- Job: carry the tail end of a lathe's bed on top of a folded steel column, and let chips fall through.
- Datum: x from the column's middle, away from the head; y to the rear from the spindle axis; z up from the floor.
- Column, inside: 179 mm along x, 314 along y, 3 mm sheet, corners cut at 45° (36 mm outside). Its end walls stop at z 742. The one toward the bed has a notch for the tool rest's stud, 26 mm wide at y -8 and down to z 722.
- Bed saddle: a 25 mm plate standing at z 742, x 67 to 92, y ±120. Two M10 screws come down through it at x 80, y -42 and 36, and reach 10 mm below z 742.
- Tailstock clamp: slides over at z 743, less what its M10 nut lets it down.
- Tool rest's 10 mm stud: at y -8, hangs to z 729 and comes in from the bed side as far as x -82. The tips of its wing nut, set lengthwise, reach 25 mm further.
- Load: at most half of a 210 kg machine, 1030 N.
- 300 a year, in wood dust.

The saddle needs a firm seat with threads, while everything above it passes very close. I cut the deck by laser from 9.5 mm S235 plate. Its top is level with the end walls at z 742, which leaves the tailstock clamp 1 mm. All the thickness therefore lies below. The clamp drops 1.5 mm for each turn that its nut is slackened, so it may get half a turn before it slides, and no more.

The plate fills the column's inside, with its corners 0.3 mm clear of the flanges, so it can be welded in on all four sides. The seams along the end walls go underneath: on top, a bead would lift the saddle and catch the clamp. The M10 holes are tapped straight into it and give about six turns. They lie under 10 mm from the end wall, so the bed's weight goes into the wall and hardly bends the plate.

A 90 × 200 mm opening lets the chips drop. It stops at x 35, which leaves a 54 mm band under the saddle.

The tool rest's stud hangs lower than the deck's underside. A 26 mm slot from the bed side into the opening lets it in, with 8 mm at each side.

The model, in build123d:

```python
"""Tail deck. x and y are the column's; z = 0 is the deck's top, 742 above the floor."""

from math import sqrt
from build123d import *

X, Y, Z = Vector(1, 0, 0), Vector(0, 1, 0), Vector(0, 0, 1)
ADD = Mode.ADD
CUT = Mode.SUBTRACT
GA11 = 3.04
PL10 = 9.53
PL25 = 25.4
SPAN = 1500
TAIL_W = 185
COLUMN_Y = 160
CORNER = 36
SHELL = GA11
INNER_Y = COLUMN_Y - SHELL
TAIL_X = SPAN + TAIL_W / 2
BED_END = SPAN + TAIL_W
SADDLE_X = BED_END - PL25 / 2
SADDLE_SCREWS = (-42, 36)
CLAMP_Y = -8
STUD_WAY = (26, 20)  # where the tool rest's stud runs into the tail column


def at(x=0, y=0, z=0, way=Z, across=None):
    """A place whose z points along way, and whose x along across."""
    across = across or (Y if abs(way.X) > 0.5 else X)
    return Plane(origin=(x, y, z), x_dir=across, z_dir=way).location


def outline(points):
    """A sketch through corners (u, v), or (u, v, radius) where they are rounded."""
    with BuildSketch() as sketch:
        with BuildLine():
            Polyline(*[p[:2] for p in points], close=True)
        make_face()
        for u, v, radius in (p for p in points if len(p) == 3):
            fillet(sketch.vertices().sort_by_distance((u, v, 0))[0], radius)
    return sketch.sketch


def oblong(w, h, r=0, centre=(0, 0)):
    return [(centre[0] + u * w / 2, centre[1] + v * h / 2, r)[:3 if r else 2] for u, v in ((-1, -1), (1, -1), (1, 1), (-1, 1))]


def octagon(w, h, corner, r=0):
    half = [(w / 2 - corner, -h / 2), (w / 2, corner - h / 2), (w / 2, h / 2 - corner), (w / 2 - corner, h / 2)]
    return [(side * u, side * v, r)[:3 if r else 2] for side in (1, -1) for u, v in half]


def slot(a, b, width):
    with BuildSketch() as sketch:
        SlotCenterPoint(((a[0] + b[0]) / 2, (a[1] + b[1]) / 2), b, width)
    return sketch.sketch


def slab(axis, shape, start, end, mode=ADD):
    """Extrudes corners or a sketch along an axis: "X" takes (y, z), "Y" (x, z), "Z" (x, y)."""
    plane, way = {"X": (Plane.YZ, X), "Y": (Plane.XZ, Y), "Z": (Plane.XY, Z)}[axis]
    sketch = outline(shape) if isinstance(shape, list) else shape
    extrude(Pos(way * start) * (plane * sketch), end - start, dir=way, mode=mode)


def rods(d, places, way, length, mode=ADD):
    with Locations(*[at(*p, way) for p in places]):
        Cylinder(d / 2, length, align=(Align.CENTER, Align.CENTER, Align.MIN), mode=mode)


def holes(d, places, way, depth):
    rods(d, places, way, depth, CUT)


inset = SHELL + 0.3
with BuildPart() as part:
    slab("Z", octagon(TAIL_W - 2 * SHELL, 2 * INNER_Y, CORNER - 2 * SHELL + inset * sqrt(2), 4), -PL10, 0)
    slab("Z", oblong(90, 200, 30, (-10, 0)), -PL10, 0, CUT)  # chips fall through
    slab("Z", slot((-TAIL_W / 2, CLAMP_Y), (0, CLAMP_Y), STUD_WAY[0]), -PL10, 0, CUT)
    holes(10, [(SADDLE_X - TAIL_X, y, 0) for y in SADDLE_SCREWS], -Z, PL10)

result = part.part
```
